A battery cart is charged through a mains inlet behind a window in its side, and this frame holds the inlet's back plate at the right depth. The inlet's flange is 58 mm wide and 70 high, with its centre 152 mm below the deck's underside, and its mouth stands 31 mm in front of the back plate. That mouth should end just inside the skirt's outer face, which lies 15 mm outside the band face that the frame butts on. The window's foot is 195 mm below the deck. People push and twist a coupler there by hand every day, and the inlet must not turn with it. 100 a year.

Depth is the size that matters. The skirt's face is 15 mm outside the frame's mouth, and the inlet stands 31 mm off its plate. A frame 20 mm long puts the mouth 20 + 15 - 31 = 4 mm inside the skirt, so it is sheltered while the coupler stays outside, in the hand.

A slice of hollow section, 80 x 200 with an 8 mm wall, makes the whole frame with two saw cuts. Inside it is 64 mm wide, 3 mm more than the flange on each side. If the inlet tries to turn, its flange meets the walls after about 6°, so no separate lock is needed.

The 200 mm height reaches from the deck to just below the window's foot. S355 is far stronger than a hand's push asks; it is simply the grade of the section.

CAD program (CadQuery, mm):

```python
"""Inlet pocket. Its origin is the frame's middle, with z up and the depth along y; the deck's underside lies on z = 100."""

import cadquery as cq

POCKET_H = 200
POCKET_WALL = 8
POCKET_R = 12
NARROW_POCKET = 80
INLET_POCKET_L = 20


def hollow_section(width, height, wall, radius, length):
    """A rectangular hollow section, EN 10210."""
    bore = (
        cq.Workplane("XY")
        .box(width - 2 * wall, length, height - 2 * wall)
        .edges("|Y")
        .fillet(radius - wall)
    )
    return cq.Workplane("XY").box(width, length, height).edges("|Y").fillet(radius).cut(bore)


width = NARROW_POCKET
length = INLET_POCKET_L

result = hollow_section(width, POCKET_H, POCKET_WALL, POCKET_R, length)
```
